A folding drone arm closes against this piece, which is fixed to the frame's corner. The datum is the closing face, on the arm's axis; the corner's seat lies 24 mm behind it. The corner offers four M6 threads at 11 mm to each side and 17.5 mm up and down, two 5 mm dowels 21 mm above and below the axis, and a 25 mm cable hole. A 10 mm hinge pin stands in the face's plane, 33 mm to one side, and grips 54 mm. The arm's knuckle on it is 24 mm across, 29.8 mm high with its bushes, and swings 133°. On the other side, 33.2 mm out and 12 mm behind the face, a 10 mm lock bar pulls toward the arm with 4.5 kN; 21 mm of its middle is free. A 4 mm sensor must face the bar from 1 mm away. Rotor thrust is 440 N, 774 mm out. Yearly need: 1,200.

Thrust bends the joint by 340 N m at the face and 351 N m at the corner's seat. Tipping about the upper edge, the lower two M6 screws each take about 3.8 kN, well within a class 10.9 screw.

I mill it from a 6061-T6 block in three set-ups and hard anodise it, since the face and the hook are rubbed at every folding. The body is 54 mm square, which puts the edge it tips about 27 mm from the axis. A 30 mm slot leaves two ears, each 12 mm thick, and 0.1 mm beside each bush flange.

The screw heads sink into 11 mm counterbores with 12 mm of metal under them. Only 2.1 mm remains between counterbore and slot, so the lower ear's root is the place to test. The hook is 19 mm wide. Its lip wraps past the line of pull, and a ramp behind it guides the bar out. The sensor's hole runs into the 25 mm cable bore, which takes its lead.

CAD program (FreeCAD, mm):

```python
"""Hinge fork."""

import math
import FreeCAD as App
import Part
from FreeCAD import Vector

DOWN = Vector(0, 0, -1)
LEFT = Vector(-1, 0, 0)
AFT = Vector(0, 1, 0)
CLEAR = {3: 3.4, 4: 4.5, 5: 5.5, 6: 6.6, 8: 8.4}  # ISO 273 clearance holes
SIDES = (1, -1)
QUARTERS = [(1, -1), (-1, -1), (1, 1), (-1, 1)]  # signs of the four screws' places, toward the pin and up
HINGE_HALF, HINGE_BEVEL, FORK_LENGTH = 27, 7, 24
PIN_Y = 33
PIN_D = 10
KNUCKLE_R = 12
EAR_Z = 15
EAR_ROOT = (-16, 16.5)
FORK_BOLTS, FORK_GRIP, FORK_BORE = [(11 * a, 17.5 * b) for a, b in QUARTERS], 12, 25  # the counterbores keep clear of the ears' roots
FORK_DOWELS = [(0, 21 * s) for s in SIDES]
DOWEL_D = 5
BORE_BEVEL = 1.5
HOOK_AT = (-12, -33.2)
HOOK_HALF, HOOK_TOP, HOOK_WRAP, HOOK_RAMP, HOOK_PLAY = 9.5, -38.5, 35, 40, 0.8  # the ramp lifts the bar off the sensor as the lock opens
LINK_D = 10
SENSOR_D = 4


def polar(r, angle):
    return r * math.cos(math.radians(angle)), r * math.sin(math.radians(angle))


def line(a, b):
    return Part.LineSegment(a, b).toShape()


def arc(a, b, c):
    return Part.Arc(a, b, c).toShape()


def holes(shape, d, depth, mouths, along=DOWN):
    for mouth in mouths:
        shape = shape.cut(Part.makeCylinder(d / 2, depth, Vector(*mouth), along))
    return shape


def lead_in(shape, d, mouths, along=DOWN, size=0.5):
    """A 45 degree chamfer at the mouth of a bore."""
    for mouth in mouths:
        shape = shape.cut(Part.makeCone(d / 2 + size, d / 2 - 0.2, size + 0.2, Vector(*mouth), along))
    return shape


def hinge_block(x0, x1):
    h, b = HINGE_HALF, HINGE_BEVEL
    corners = [(h, -h), (h, h), (b - h, h), (-h, h - b), (-h, b - h), (b - h, -h)]
    points = [Vector(x0, y, z) for y, z in corners]
    return Part.Face(Part.makePolygon(points + points[:1])).extrude(Vector(x1 - x0, 0, 0))


def make_hook():
    """The fork's hook: a seat for the bar, with a lip that wraps past the line of pull and a ramp behind it."""
    (x, y), r = HOOK_AT, LINK_D / 2 + 0.1
    z = -HOOK_HALF
    lip, lip_mid, foot = polar(r, -HOOK_WRAP), polar(r, -HOOK_WRAP / 2), polar(r, 90 + HOOK_RAMP)
    ramp = Vector(x + foot[0], y + HOOK_PLAY + foot[1], z)
    ramp_end = Vector(-FORK_LENGTH, ramp.y - (FORK_LENGTH + ramp.x) * math.tan(math.radians(HOOK_RAMP)), z)
    seat_top, seat_low = Vector(x + r, y + HOOK_PLAY, z), Vector(x + r, y, z)
    lip_in, lip_out = Vector(x + lip[0], y + lip[1], z), Vector(x + lip[0], HOOK_TOP, z)
    round_r = 3
    round_mid = polar(round_r, -45)
    round_a, round_b = Vector(-round_r, HOOK_TOP, z), Vector(0, HOOK_TOP + round_r, z)
    root_a, root_b = Vector(0, 1 - HINGE_HALF, z), Vector(-FORK_LENGTH, 1 - HINGE_HALF, z)
    plan = Part.Wire([
        line(root_a, root_b),
        line(root_b, ramp_end),
        line(ramp_end, ramp),
        arc(ramp, Vector(x, y + HOOK_PLAY + r, z), seat_top),
        line(seat_top, seat_low),
        arc(seat_low, Vector(x + lip_mid[0], y + lip_mid[1], z), lip_in),
        line(lip_in, lip_out),
        line(lip_out, round_a),
        arc(round_a, Vector(-round_r + round_mid[0], HOOK_TOP + round_r + round_mid[1], z), round_b),
        line(round_b, root_a),
    ])
    return Part.Face(plan).extrude(Vector(0, 0, 2 * HOOK_HALF))


def make_knuckle():
    """A knuckle and its neck, on a block that lies toward -x."""
    x, y = polar(KNUCKLE_R, 42)
    foot = -(x + (PIN_Y + y - HINGE_HALF) * y / x)
    z = -HINGE_HALF
    root = Vector(0, 15, z)
    throat = Vector(0, PIN_Y - KNUCKLE_R, z)
    tangent = Vector(-x, PIN_Y + y, z)
    neck = Vector(foot, HINGE_HALF, z)
    back_a, back_b = Vector(-FORK_LENGTH, HINGE_HALF, z), Vector(-FORK_LENGTH, 15, z)
    plan = Part.Wire([
        line(root, throat),
        arc(throat, Vector(KNUCKLE_R, PIN_Y, z), tangent),
        line(tangent, neck),
        line(neck, back_a),
        line(back_a, back_b),
        line(back_b, root),
    ])
    solid = Part.Face(plan).extrude(Vector(0, 0, 2 * HINGE_HALF))
    middles = [Vector(p.x, p.y, 0) for p in (throat, neck)]
    corners = [e for e in solid.Edges if any(e.CenterOfMass.distanceToPoint(m) < 0.01 for m in middles)]
    return solid.makeFillet(4.2, corners)


def make_hinge_fork():
    fork = hinge_block(-FORK_LENGTH, 0).fuse(make_knuckle()).removeSplitter()

    gap = Part.makeBox(20 - EAR_ROOT[0], 50 - EAR_ROOT[1], 2 * EAR_Z, Vector(EAR_ROOT[0], EAR_ROOT[1], -EAR_Z))
    gap = gap.makeFillet(4.2, [e for e in gap.Edges if e.BoundBox.XLength > 1])
    fork = fork.cut(gap)

    fork = fork.fuse(make_hook()).removeSplitter()

    fork = holes(fork, FORK_BORE, FORK_LENGTH, [(0, 0, 0)], LEFT)
    fork = holes(fork, CLEAR[6], FORK_LENGTH, [(0, y, z) for y, z in FORK_BOLTS], LEFT)
    fork = holes(fork, 11, FORK_LENGTH - FORK_GRIP + 1, [(1, y, z) for y, z in FORK_BOLTS], LEFT)
    fork = holes(fork, DOWEL_D + 0.03, FORK_LENGTH, [(0, y, z) for y, z in FORK_DOWELS], LEFT)
    fork = holes(fork, PIN_D, 2 * HINGE_HALF, [(0, PIN_Y, HINGE_HALF)])
    for s in SIDES:
        fork = lead_in(fork, PIN_D, [(0, PIN_Y, s * HINGE_HALF)], Vector(0, 0, -s))
    fork = lead_in(fork, FORK_BORE, [(0, 0, 0)], LEFT, BORE_BEVEL)
    fork = holes(fork, SENSOR_D + 0.1, 23, [(HOOK_AT[0], HOOK_AT[1], 0)], AFT)
    return fork.removeSplitter()


result = make_hinge_fork()
Part.show(result)
```
